- Swings a jaw against a disc's rim with 1.2 N, 235 mm from its pivot.
- Datum: x from the disc axis, y outward, z from the desk; arm lowered and closed.
- Pivot: post 6.5 across on a yoke at (−235, 56), from z 133 to 144.35, with a washer on top. The arm must tip up 1.4°.
- It rests on a pad of the yoke at (−202.5, 49), 0.25 high.
- Cam at (−165, 0), working face z 131 to 140: touches at y 10.5, opens the arm at 12.7, then falls to 9.5.
- Spring: 11 N toward y 0, at (−210, 39), z 139.
- Recorder and side plate fill the room to y 74; cross above z 128 between x −226 and −189. The recorder ends at x −69, and ahead of it the plate is open for the jaw above z 112, between x −66 and 31. Case at y 91, leaning in to 89.4 at z 145.
- Jaw: 0.3 sheet below z 120.3; screws 2.9 at (±5, 70), 2.6 holes at (±10.5, 70).
- The feeder hangs at z 144 inside y 72.5; the jaw's end rises 14.
- The right arm is this one's mirror image. Its fin at x −180, y 32 to 49.2, up to z 139, breaks a slot sensor's beam at y 50 when the arm is raised and open.
- 3,000 a year.

After the jaw meets the disc the cam falls 1 mm more, which is 235 / 70 = 3.4 mm at the jaw. Flex, play and warp must all fit in that, or the cam and not the spring sets the grip. So the arm needs stiffness at little weight: glass-filled nylon, moulded.

A 2.5 mm web joins hub, spring hook and a rounded nub of 4 mm radius that rides on the cam. It crosses the side plate, and from there the arm is a channel open below, about 15 mm high and tapering from 11 to 6 mm wide, with 1.8 mm walls. Cross ribs every 35 to 40 mm hold its walls upright, but do little against twist. The 1.2 N acts some 25 mm below the channel's shear centre; with 91 mm⁴ and a shear modulus of 2,000 N/mm² that is 30 × 145 / (2,000 × 91) = 0.024 rad, or 0.6 mm of the 3.4 mm at the jaw. It stays between plate and case, also when open.

Ahead of the last rib a flat 3 mm shelf carries the jaw on two pegs and two bosses, low enough to rise under the feeder.

The hub is 11 mm high on a post of 11.35, and its heel is relieved by 2°, so the arm can tip up.

The model, in FreeCAD:

```python
"""Left arm."""

import FreeCAD as App
import Part
from FreeCAD import Vector
from math import cos, radians, sin, tan

WALL = 2.5
LEAST_DRAFT = 0.6
SHUT_OFF = 3  # the lean of an edge along which a mould's halves shut on each other
BOSS_D = 6.0
PILOT_D = 2.3
LEAD_IN = 0.4
SIDES = (1, -1)
HALF_W = 97.5
TOP_FLANGES = ((-189, -66), (31, 55))
YOKE_X = -235
YOKE_TOP_Z = 133
ARM_Y = 56
ARM_POST_D = 6.5
ARM_HUB_D = 11
ARM_HUB_H = 11
ARM_PLAY = 0.35
CAM_X = -165
CAM_GRIP_R = 10.5
NUB_R, BEAM_Y, BEAM_W, BEAM_WALL = 4, 77, (11, 6), 1.8  # beside the side plate each arm is a tapering channel, open below
BEAM_RIBS_X, BEAM_TIP_W, JAW_PAD_X = (-205, -165, -130, -95, -60), 3, -48  # ahead of its last rib a flat shelf carries the jaw
JAW_T = 0.3
JAW_Z = 120
JAW_HALF = 13
BEAM_LOW_Z, JAW_PAD_T, JAW_BOSS_H, JAW_PEG = JAW_Z + JAW_T, 3, 7, (2.5, 1.5)
JAW_SCREWS, JAW_PEGS = ([(s * x, 70) for s in SIDES] for x in (5, 10.5))
OPEN_FLAG_X = -180
OPEN_FLAG_Y = (32, 49.2)
FLAG_TOP_Z = 139
GRIP_X = -210
GRIP_Y = 39
GRIP_Z = 139


def slope(angle):
    return tan(radians(angle))


def polar(radius, angle, about=(0, 0)):
    return (about[0] + radius * cos(radians(angle)), about[1] + radius * sin(radians(angle)))


def post(at, root, tip, d, draft=LEAST_DRAFT):
    """An upright round boss or core pin: d across at its tip, growing toward its root."""
    place, up, length = Vector(*at, tip), Vector(0, 0, 1 if root > tip else -1), abs(root - tip)
    if draft:
        return Part.makeCone(d / 2, d / 2 + length * slope(draft), length, place, up)
    return Part.makeCylinder(d / 2, length, place, up)


def bore(at, mouth, end, d, lead=LEAD_IN):
    """A straight hole with a lead-in chamfer at its mouth."""
    return post(at, mouth, end, d, 0).fuse(post(at, mouth, mouth + (lead if end > mouth else -lead), d, 45))


def rib(x0, x1, y0, y1, root, tip, draft=LEAST_DRAFT):
    """An upright rib or pocket with these sizes at its tip, growing toward its root."""
    (x0, x1), (y0, y1), more = sorted((x0, x1)), sorted((y0, y1)), abs(root - tip) * slope(draft)
    return tapered([(x0, y0), (x1, y0), (x1, y1), (x0, y1)], tip,
                   [(x0 - more, y0 - more), (x1 + more, y0 - more), (x1 + more, y1 + more), (x0 - more, y1 + more)], root)


def tapered(first, z0, second, z1):
    """Flat faces between two polygons whose sides are parallel."""
    a, b = [(*p, z0) for p in first], [(*p, z1) for p in second]
    loops = [a, b, *([a[k - 1], a[k], b[k], b[k - 1]] for k in range(len(a)))]
    return Part.Solid(Part.Shell([outline(loop) for loop in loops]))


def outline(points):
    """A flat face with these corners (x, y, z)."""
    corners = [Vector(*p) for p in points]
    return Part.Face(Part.makePolygon(corners + corners[:1]))


def across(points, y0, y1):
    """A side view (x, z), carried from y0 to y1."""
    return outline([(x, y0, z) for x, z in points]).extrude(Vector(0, y1 - y0, 0))


def peg(at, root, tip, d):
    """A short locating peg with a lead-in."""
    neck = tip + (LEAD_IN if root > tip else -LEAD_IN)
    return post(at, root, neck, d, 0).fuse(post(at, neck, tip, d - 2 * LEAD_IN, 45))


WEB_TOP_Z = YOKE_TOP_Z + WALL


def hook_fin(x0, x1, root, eye_z):
    """An upright fin in the plane y = 0, notched for a spring's eye."""
    middle = (x0 + x1) / 2
    return rib(x0, x1, -1, 1, root, eye_z + 2.5).cut(rib(middle - 0.6, middle + 0.6, -3, 3, eye_z + 3, eye_z - 0.3, 3))


def flag(x, y0, y1):
    """A fin that stands in the middle of a slot sensor at x when the yoke is raised."""
    return rib(x, x + 1, y0, y1, YOKE_TOP_Z, FLAG_TOP_Z)


NUB = (CAM_X, CAM_GRIP_R + NUB_R)
JAW_PAD_Y = JAW_SCREWS[0][1] - 3.5
BEAM_TOE_X = BEAM_RIBS_X[-1] + (YOKE_TOP_Z - BEAM_LOW_Z) * slope(SHUT_OFF)  # the channel's end leans out to here


def beam_edge(x):
    """y of the outer edge of an arm's channel."""
    return BEAM_Y + BEAM_W[0] + (BEAM_W[1] - BEAM_W[0]) * (x - BEAM_RIBS_X[0]) / (BEAM_RIBS_X[-1] - BEAM_RIBS_X[0])


def beam_plan(x0, x1, inset):
    return [(x0, BEAM_Y + inset), (x1, BEAM_Y + inset), (x1, beam_edge(x1) - inset), (x0, beam_edge(x0) - inset)]


def heel(side):
    """Relief under an arm's hub, so that the arm can tip up."""
    return across([(YOKE_X, YOKE_TOP_Z), (YOKE_X - 10, YOKE_TOP_Z + 10 * slope(2)), (YOKE_X - 10, YOKE_TOP_Z)], side * (ARM_Y - 10), side * (ARM_Y + 10))


def make_left_arm():
    """As it stands when lowered and closed on a disc."""
    root_x, hub_top, (rear, *_, front) = TOP_FLANGES[0][0] - 6, YOKE_TOP_Z + ARM_HUB_H, BEAM_RIBS_X
    taper = (YOKE_TOP_Z - BEAM_LOW_Z) * slope(LEAST_DRAFT)
    side_view = across([(root_x - 12, WEB_TOP_Z), (root_x - 12, YOKE_TOP_Z), (root_x + 20, BEAM_LOW_Z), (JAW_HALF, BEAM_LOW_Z),
                        (JAW_HALF, BEAM_LOW_Z + JAW_BOSS_H), (front, WEB_TOP_Z)], ARM_Y, HALF_W)  # its front stays under the feeder

    beam = tapered(beam_plan(rear, front, 0), YOKE_TOP_Z, beam_plan(rear + taper, BEAM_TOE_X, taper), BEAM_LOW_Z)
    for x0, x1 in zip(BEAM_RIBS_X, BEAM_RIBS_X[1:]):
        x0, x1 = x0 + BEAM_WALL / 2, x1 - BEAM_WALL / 2 - (x1 == front)
        pocket = tapered(beam_plan(x0 + taper, x1 - taper, BEAM_WALL + taper), YOKE_TOP_Z, beam_plan(x0, x1, BEAM_WALL), BEAM_LOW_Z)
        beam = beam.cut(pocket.makeFillet(BEAM_WALL / 2, [e for e in pocket.Edges if e.CenterOfMass.z > BEAM_LOW_Z + 1]))
    beam = beam.fuse(rib(front - 1, JAW_HALF - 0.2, BEAM_Y + 0.4, BEAM_Y + 2.4, BEAM_LOW_Z, WEB_TOP_Z)).removeSplitter()
    beam = beam.common(side_view)

    web = [polar(ARM_HUB_D / 2, 125, (YOKE_X, ARM_Y)), (rear, beam_edge(rear)), (front, beam_edge(front)), (front, BEAM_Y),
           (root_x, BEAM_Y), (root_x, ARM_Y - 2), polar(NUB_R, 40, NUB), polar(NUB_R, 240, NUB), polar(ARM_HUB_D / 2, 240, (YOKE_X, ARM_Y))]
    arm = outline([(*p, YOKE_TOP_Z) for p in web]).extrude(Vector(0, 0, WALL))
    arm = arm.fuse(Part.makeCylinder(NUB_R, WALL, Vector(*NUB, YOKE_TOP_Z))).removeSplitter()
    shelf = [(front, BEAM_Y + 0.2), (BEAM_TOE_X, BEAM_Y + 0.2), (JAW_PAD_X, JAW_PAD_Y), (JAW_HALF, JAW_PAD_Y), (JAW_HALF, BEAM_Y + BEAM_TIP_W),
             (front, beam_edge(front) - 0.2)]
    shelf = outline([(*p, BEAM_LOW_Z) for p in shelf]).extrude(Vector(0, 0, JAW_PAD_T))
    arm = arm.fuse([shelf, beam, post((YOKE_X, ARM_Y), YOKE_TOP_Z, hub_top, ARM_HUB_D)]).removeSplitter()
    arm = arm.fuse([*(post(at, BEAM_LOW_Z, BEAM_LOW_Z + JAW_BOSS_H, BOSS_D) for at in JAW_SCREWS),
                    *(peg(at, BEAM_LOW_Z, BEAM_LOW_Z - JAW_PEG[1], JAW_PEG[0]) for at in JAW_PEGS)]).removeSplitter()
    grip = hook_fin(GRIP_Y, GRIP_Y + 5.5, WEB_TOP_Z, GRIP_Z)
    grip.Placement = App.Placement(Vector(GRIP_X, 0, 0), App.Rotation(Vector(0, 0, 1), 90))
    arm = arm.fuse([flag(OPEN_FLAG_X, *OPEN_FLAG_Y), grip]).removeSplitter()

    arm = arm.cut([post((YOKE_X, ARM_Y), YOKE_TOP_Z, hub_top, ARM_POST_D + ARM_PLAY),
                   *(bore(at, BEAM_LOW_Z, BEAM_LOW_Z + JAW_BOSS_H, PILOT_D) for at in JAW_SCREWS)])
    arm = arm.cut([post((YOKE_X, ARM_Y), YOKE_TOP_Z, YOKE_TOP_Z + LEAD_IN, ARM_POST_D + ARM_PLAY + 0.2, 45), heel(1)])
    return arm.removeSplitter()


result = make_left_arm()
Part.show(result)
```
